- Stands still on the inner link of a folding arm, at the elbow. As the outer link swings round it, its belt turns the wrist back by half the elbow's angle and so keeps the fork straight.
- Datum: its seat on the inner link, 80 diameter, with a 31 bore in the middle.
- Elbow shaft: 25 diameter, turns through the part.
- Belt: 8 mm HTD, 25 wide, middle 33 above the seat; the wrist has 44 teeth. A flanged roller on the belt's back guides it, with 1 of play on each side.
- Elbow bearing: bore 80, reaches 19 above the seat.
- Outer link: roof 47 above the seat. The part goes in and out through a 58 hole in that roof.
- Load: belt pull 1870 N at most, in both directions. Any slip in angle turns the fork.
- Closed link in a clean room, 20 to 25 °C.
- 48 a year.

Half the elbow's angle at a wrist of 44 teeth calls for 22 teeth here. They measure 54.6 across and pass the 58 hole; flanges would not, so there are none, and the roller's flanges keep the belt in place.

The pulley is 46 high. The belt runs on its upper 25, clear of the elbow bearing, and the lower part stands inside that bearing's bore. A 27 bore leaves 1 round the turning shaft.

The belt's torque is 1870 N × 0.028 m = 52 N m. A spigot centres the pulley, six long M4 clamp it, and a 6 mm dowel fixes its angle. Were the dowel to take everything, at radius 20, it would see 2.6 kN, or 93 MPa in shear.

Little metal is left between bore and grooves. Each screw therefore lies under a tooth; under a groove, its counterbore would leave less than 1 mm. That is also why I chose 7075-T6. Spigot and bore are turned, and the grooves are cut by wire.

CAD program (CadQuery, mm):

```python
"""Fixed pulley."""

import math
import cadquery as cq


def polar(radius, angle):
    return radius * math.cos(math.radians(angle)), radius * math.sin(math.radians(angle))


# HTD8 belt
PITCH = 8
LINE = 0.69
GROOVE = 2.6
DEPTH = 3.55
TIP = 0.9
GROOVE_FLARE = 7

DOWEL_D = 6
DOWEL_L = 20
SMALL_TEETH = 22
ELBOW_BORE = 27
FIXED_PULLEY_H = 46
FIXED_SPIGOT = 31
SPIGOT_H = 2.5
C05 = 0.5
FIXED_HOLES, FIXED_DOWEL = [polar(19, 360 * k / SMALL_TEETH) for k in (0, 4, 7, 11, 15, 18)], polar(20, 360 * 2 / SMALL_TEETH)  # each lies under a tooth
CLEARANCE = 4.5
COUNTERBORE = 8
SINK = 4.5


def pulley_r(teeth):
    return teeth * PITCH / (2 * math.pi) - LINE


def groove_angles(teeth):
    return [360 * (k + 0.5) / teeth for k in range(teeth)]


def groove_side(teeth):
    """One side of a groove on +x: its floor, both ends of its straight flank, and the middle and the end of its tip radius."""
    r, across_flank = pulley_r(teeth), cq.Vector(*polar(1, 90 + GROOVE_FLARE))
    centre = cq.Vector(r - DEPTH + GROOVE, 0)
    angle = GROOVE_FLARE + math.degrees(math.asin((centre.dot(across_flank) + GROOVE + TIP) / (r - TIP)))
    tip = cq.Vector(*polar(r - TIP, angle))
    points = [
        cq.Vector(r - DEPTH, 0),
        centre + across_flank * GROOVE,
        tip - across_flank * TIP,
        tip + cq.Vector(*polar(TIP, -40)),
        cq.Vector(*polar(r, angle)),
    ]
    return [(p.x, p.y) for p in points]


def turn(point, angle):
    """The point turned about the origin."""
    x, y = point
    c, s = polar(1, angle)
    return x * c - y * s, x * s + y * c


def toothed_pulley(teeth, height):
    """A pulley with HTD grooves: a round floor, flared flanks and rounded tips."""
    left = groove_side(teeth)
    right = [(x, -y) for x, y in left]
    step = 360 / teeth
    angles = groove_angles(teeth)
    profile = cq.Workplane("XY").moveTo(*turn(right[4], angles[0]))
    for angle in angles:
        a = [turn(p, angle) for p in right]
        b = [turn(p, angle) for p in left]
        profile = (
            profile.threePointArc(a[3], a[2])
            .lineTo(*a[1])
            .threePointArc(b[0], b[1])
            .lineTo(*b[2])
            .threePointArc(b[3], b[4])
            .threePointArc(polar(pulley_r(teeth), angle + step / 2), turn(right[4], angle + step))
        )
    return profile.close().extrude(height)


def make_fixed_pulley():
    """Stands still on the inner link and drives the wrist's belt."""
    spigot = cq.Workplane("XY").circle(FIXED_SPIGOT / 2 - 0.02).extrude(-SPIGOT_H).edges("<Z").chamfer(C05)
    bore = cq.Workplane("XY", origin=(0, 0, -SPIGOT_H)).circle(ELBOW_BORE / 2).extrude(SPIGOT_H + FIXED_PULLEY_H)
    dowel = cq.Workplane("XY").center(*FIXED_DOWEL).circle(DOWEL_D / 2).extrude(DOWEL_L / 2 + 2)
    return (
        toothed_pulley(SMALL_TEETH, FIXED_PULLEY_H)
        .union(spigot)
        .cut(bore)
        .cut(dowel)
        .copyWorkplane(cq.Workplane("XY", origin=(0, 0, FIXED_PULLEY_H)))
        .pushPoints(FIXED_HOLES)
        .cboreHole(CLEARANCE, COUNTERBORE, SINK)
    )


result = make_fixed_pulley()
```
